What the hand holds on a safe's door: a straight lever that screws into the side of a round hub and turns it by 45 degrees.

The hub is 32 mm in diameter. It has a pocket 16.25 mm wide, sunk 3 mm below the crown, that ends in a 118 degree cone; the cone meets an M12 thread 11.7 mm from the hub's axis, and the thread is 18.7 mm deep. The lever must seat firmly and not work loose sideways.

Room: the door's free edge is 133 mm from the hub's axis, and the lever should not reach past it in any position. Four fingers need about 90 mm. Normal work takes 1.5 Nm, but expect an occasional 200 N at the very end. It is handled daily, indoors, and we need 800 a year.

At 1.5 Nm, a 120 mm reach needs only about 12.5 N, so the lever's length follows from the fingers. It extends 108 mm from its seat: some 104 mm show outside the hub, and the end stays 120 mm from the axis, inside the door's edge.

The bar is 16 mm round, which fills the pocket to 0.25 mm. Its shoulder is turned to the same 118 degree cone, so tightening the M12 thread centres the lever and lets the cone share the bending. Threadlocker on the thread keeps daily use from unscrewing it. The threaded end is 16 mm long, with a relief 3 mm wide and 9.6 mm in diameter behind the thread, so that the shoulder can seat.

That relief is the weakest place. 200 N at 109 mm gives about 250 MPa there if the cone doesn't help; bright-drawn bar of 11SMnPb30 should bear it, but it needs a test. The outer end has a 2 mm chamfer, and the whole is chromed.

CAD program (CadQuery, mm):

```python
"""Handle lever; z = 0 is where its cone meets the thread, 11.7 mm from the hub's axis, and z points outward."""

from math import radians, tan
import cadquery as cq

LEVER_D = 16
LEVER_L = 108
LEVER_IN = 16
POINT = 118

LEVER = [(5, -LEVER_IN), (6, 1 - LEVER_IN), (6, 0), (LEVER_D / 2, (LEVER_D / 2 - 6) / tan(radians(POINT / 2)))]
NECK_D = 9.6
NECK_W = 3
LEVER_CHAMFER = 2

# Screws into the hub with M12, down on the cone that the drill leaves
lever = (
    cq.Workplane("XZ")
    .polyline([(0, -LEVER_IN), *LEVER, (LEVER_D / 2, LEVER_L), (0, LEVER_L)])
    .close()
    .revolve(360, (0, 0, 0), (0, 1, 0))
    .faces(">Z")
    .edges()
    .chamfer(LEVER_CHAMFER)
)
neck = (
    cq.Workplane("XY", origin=(0, 0, -NECK_W))
    .circle(12 / 2)
    .circle(NECK_D / 2)
    .extrude(NECK_W)
)

result = lever.cut(neck)
```
